This piece closes the underside of a small ball-shaped voice robot and carries its feet, loudspeaker and port board. Heights are from the ball's centre, y points back.

- Shells: opening of radius 16.4; groove to radius 17.4, from −18.9 to −17.4; a 2 mm key at the front. The rear shell leaves room for the outer feet.
- Three feet at (0, −9.5) and (±13.2, 10.5), 7 across, with 6.7 mm shoulders at −20.5. Their soft pegs taper from 3.4 to 2.7 over 3.3 mm and end in a 3.5 mm barb.
- Loudspeaker 20 x 14 x 4.5, centred, facing down on 0.2 mm of mesh and foam squeezed to 0.7; its leads leave at −x.
- Port board: underside at −12, two 1.7 x 6 screws at (±9.4, 9.4), board 1.6 thick.

A hand puts 100 N on the ball, and a plug pushes the port board forward with 50 N. The desk is at −27. We build 30,000 a year.

A tongue all round the rim takes the 100 N from both shells, and a front notch on the key stops the plate turning. The outer feet stand beyond the round opening, so two lobes reach out to them.

ABS suits the injection moulding and can be hot-staked: four lugs fold 0.8 mm over the loudspeaker's ends and hold it without screws. The program draws them folded; the mould must leave them upright, 1.2 mm thick and 1.5 mm tall, or the loudspeaker can't go in. Five slots, 9.6 x 1.6 mm, let the sound out. The underside is crowned by 1.4 mm and still clears the desk by 5.1 mm.

The port board's posts are 7.4 mm tall. Standing free they would see 25 × 7.4/6.3 = 29 MPa when a plug is pushed. They merge with the loudspeaker seat's wall, which leaves 2 mm free and about 9 MPa.

Each foot's socket narrows from 3.6 to 2.9 mm, so only the barb is squeezed on the way in. The gate lies on a flat sunk 0.5 mm into the tongue, where its stub can't jam the fit.

The part in build123d (millimetres):

```python
"""Base plate, drawn with its lugs folded over the loudspeaker. They are moulded upright."""

from build123d import *

UNDER = 20.5  # rim of the flattened underside, below the centre
DOME = 1.4  # crown of the underside
RIB_DRAFT = 0.6
PLAY = 0.1  # a side, between moulded pieces
GATE_ROOM = 0.5  # a gate on a face that fits is sunk by this, for its stub
PILOT_D = 1.3
BOSS_D = 3.8
BOSS_WALL = 1
FEET = [(0, -9.5), (-13.2, 10.5), (13.2, 10.5)]
FOOT_D = 7
MOUTH_D = 3.6
SOCKET_D = 2.9
BASE_R, BASE_RIM, BASE_TOP, LOBE_R = 16.3, 1.2, -19.4, 3
TONGUE_Z = -18.7
TONGUE_H = 1.3
TONGUE_L = 1
TONGUE_SLOPE = 0.2
KEY_W = 2
RIM_TOP = TONGUE_Z + TONGUE_H
SPEAKER_SIZE = (20, 14)
SPEAKER_H = 4.5
SPEAKER_CORNER = 1
MESH_T = 0.2
GASKET_GAP = 0.7
SPEAKER_Z = BASE_TOP + MESH_T + GASKET_GAP
SEAT_L, SEAT_W = (size + 4 * PLAY for size in SPEAKER_SIZE)
SEAT_WALL, SEAT_TOP, SEAT_NOTCH = 1.2, SPEAKER_Z + SPEAKER_H, 4.6
STAKE_Y, STAKE_W, STAKE_REACH, STAKE_T = 4.2, 3, 1, 0.8
SLOTS, SLOT_L, SLOT_W, SLOT_PITCH = 5, 9.6, 1.6, 3.2
PORT_TOP = -10.4
PORT_T = 1.6
PORT_UNDER = PORT_TOP - PORT_T
PORT_SCREWS, POST_PILOT = [(-9.4, 9.4), (9.4, 9.4)], 6.5
UP = (Align.CENTER, Align.CENTER, Align.MIN)


def turned(*profile):
    """A solid of revolution about z, from (radius, z) corners."""
    with BuildPart() as solid:
        with BuildSketch(Plane.XZ):
            Polygon(*profile, align=None)
        revolve(axis=Axis.Z)
    return solid.part


def pilot(depth):
    """Blind hole for a thread-forming screw, from z = 0 down, with a lead-in."""
    return turned((0, 0), (0, -depth), (PILOT_D / 2 - 0.05, -depth), (PILOT_D / 2, -0.2), (PILOT_D / 2 + 0.2, 0))


def lobe_outline(play):
    """The base's two lobes. They widen toward the front, so the rear shell slides over them."""
    x, y = FEET[-1]
    with BuildSketch() as lobes:
        with Locations((x, y)):
            Circle(LOBE_R + play)
        Polygon((x - LOBE_R - play, 0), (BASE_R + play, 0), (x + LOBE_R + play, y), (x - LOBE_R - play, y), align=None)
        mirror(about=Plane.YZ)
    return lobes.sketch


def seat_lugs(reach, height):
    with BuildPart() as lugs:
        with Locations(*[(SEAT_L / 2 + SEAT_WALL, y, SEAT_TOP) for y in (-STAKE_Y, STAKE_Y)]):
            Box(SEAT_WALL + reach, STAKE_W, height, align=(Align.MAX, Align.CENTER, Align.MIN))
        mirror(about=Plane.YZ)
    return lugs.part


def base_moulding():
    """The base without the lugs that are staked over the speaker's ends."""
    low, inner, bottom = TONGUE_Z, BASE_R - BASE_RIM, -UNDER - DOME
    with BuildPart() as seat:  # for the speaker; its walls brace the posts against the push on a plug
        with BuildSketch(Plane.XY.offset(SEAT_TOP)):
            RectangleRounded(SEAT_L + 2 * SEAT_WALL, SEAT_W + 2 * SEAT_WALL, SPEAKER_CORNER + SEAT_WALL)
        extrude(amount=BASE_TOP - SEAT_TOP, taper=-RIB_DRAFT)
        with Locations((0, -SEAT_W / 2, RIM_TOP), (-SEAT_L / 2, 0, RIM_TOP)):  # notches for the front foot's barb and the speaker's leads
            Cylinder(SEAT_NOTCH / 2, SPEAKER_H, align=UP, mode=Mode.SUBTRACT)
    with BuildPart() as lobes:
        with BuildSketch(Plane.XY.offset(-UNDER)):
            add(lobe_outline(0))
            Circle(BASE_R - BASE_RIM / 2, mode=Mode.SUBTRACT)
        extrude(amount=UNDER + RIM_TOP)
    with BuildPart() as base:
        with BuildSketch(Plane.XZ):
            with BuildLine():
                TangentArc((0, bottom), (BASE_R, -UNDER), tangent=(1, 0))
                Polyline((BASE_R, -UNDER), (BASE_R, low), (BASE_R + TONGUE_L, low + TONGUE_SLOPE), (BASE_R + TONGUE_L, RIM_TOP - TONGUE_SLOPE),
                         (BASE_R, RIM_TOP), (inner, RIM_TOP), (inner, BASE_TOP), (0, BASE_TOP), (0, bottom))
            make_face()
        revolve(axis=Axis.Z)
        add([seat.part, lobes.part])
        with Locations(*[(x, y, BASE_TOP) for x, y in FEET]):  # sockets for the feet
            Cone(MOUTH_D / 2 + BOSS_WALL, SOCKET_D / 2 + BOSS_WALL, RIM_TOP - BASE_TOP, align=UP)
        with Locations(*[(x, y, BASE_TOP) for x, y in PORT_SCREWS]):  # posts for the port board
            Cone(BOSS_D / 2 + 0.1, BOSS_D / 2, PORT_UNDER - BASE_TOP, align=UP)
        with Locations(*[(x, y, PORT_UNDER) for x, y in PORT_SCREWS]):
            add(pilot(POST_PILOT), mode=Mode.SUBTRACT)
        with BuildSketch(Plane.XY.offset(SEAT_TOP)):
            RectangleRounded(SEAT_L, SEAT_W, SPEAKER_CORNER)
        extrude(amount=BASE_TOP - SEAT_TOP, taper=RIB_DRAFT, mode=Mode.SUBTRACT)
        with Locations(*FEET):  # a flat seat for each foot, and the hole that its barb snaps through
            add(turned((0, bottom), (FOOT_D / 2 + PLAY, bottom), (FOOT_D / 2, -UNDER), (MOUTH_D / 2, -UNDER), (SOCKET_D / 2, RIM_TOP), (0, RIM_TOP)), mode=Mode.SUBTRACT)
        with BuildSketch(Plane.XY.offset(BASE_TOP)):  # sound slots
            with GridLocations(SLOT_PITCH, 1, SLOTS, 1):
                SlotOverall(SLOT_L, SLOT_W, rotation=90)
        extrude(amount=bottom - BASE_TOP - 1, mode=Mode.SUBTRACT)
        with Locations((0, -BASE_R - PLAY - TONGUE_L, low)):  # notch for the front shell's key
            Box(KEY_W + 2 * PLAY, 2 * TONGUE_L, TONGUE_H, align=UP, mode=Mode.SUBTRACT)
        with Locations((BASE_R + TONGUE_L, 0, low)):  # flat for the gate
            Box(2 * GATE_ROOM, BASE_R, TONGUE_H, align=UP, mode=Mode.SUBTRACT)
    return base.part


with BuildPart() as base:
    add([base_moulding(), seat_lugs(STAKE_REACH, STAKE_T)])

result = base.part
```
